Design the arm of a belt tensioner, 1,500 a year, which is welded to a 35 mm hub tube and swings through 37° under a mower's engine. From the hub's axis, a belt idler on an M10 bolt sits at (−92, 7) mm and a spring pin with an M10 thread at (73, 22) mm; the belt runs 21 mm and the spring 24 mm off the arm's face, both on the same side. The spring pulls with about 200 N at work and 290 N while a new belt is fitted, and a fixed plate lies 16 mm behind the arm's other face, in dust and wet clippings.

Idler and spring both pull beside the arm, so they bend and twist it out of its plane. The worst case is the spring during fitting: 290 N at 28 mm from the arm's middle is 8.1 Nm. Across the pin's hole the arm is 29.6 mm wide net and 8 mm thick, and sees 26 MPa.

That allows a plain laser-cut plate of 8 mm S355 without folds or ribs. Two 40 mm wide legs with round ends run from the hub to the two bolts. Round the hub they merge into a 60 mm disc, which leaves 12 mm of plate outside the 35.3 mm hole for the weld.

Both end holes are 10.4 mm, a close fit on the M10 threads, so idler and spring stay where the belt needs them. The arm is powder-coated after it is welded to its hub.

The model, in CadQuery:

```python
"""Pump idler arm."""

import math
import cadquery as cq

HEAVY = 8
PIN_SEAT = 10.4
ARM_W = 40
PUMP_ARM = [(-92, 7), (0, 0), (73, 22)]
LIFT_TUBE = (35, 6)

line = PUMP_ARM

p = cq.Workplane("XY").circle(30).extrude(HEAVY)

for (ax, ay), (bx, by) in zip(line, line[1:]):
    length = math.hypot(bx - ax, by - ay)
    angle = math.degrees(math.atan2(by - ay, bx - ax))
    arm = (
        cq.Workplane("XY")
        .center((ax + bx) / 2, (ay + by) / 2)
        .slot2D(length + ARM_W, ARM_W, angle)
        .extrude(HEAVY)
    )
    p = p.union(arm)

p = (
    p.faces(">Z")
    .workplane(origin=(0, 0, 0))
    .hole(LIFT_TUBE[0] + 0.3)
    .pushPoints([line[0], line[-1]])
    .hole(PIN_SEAT)
)

result = p
```
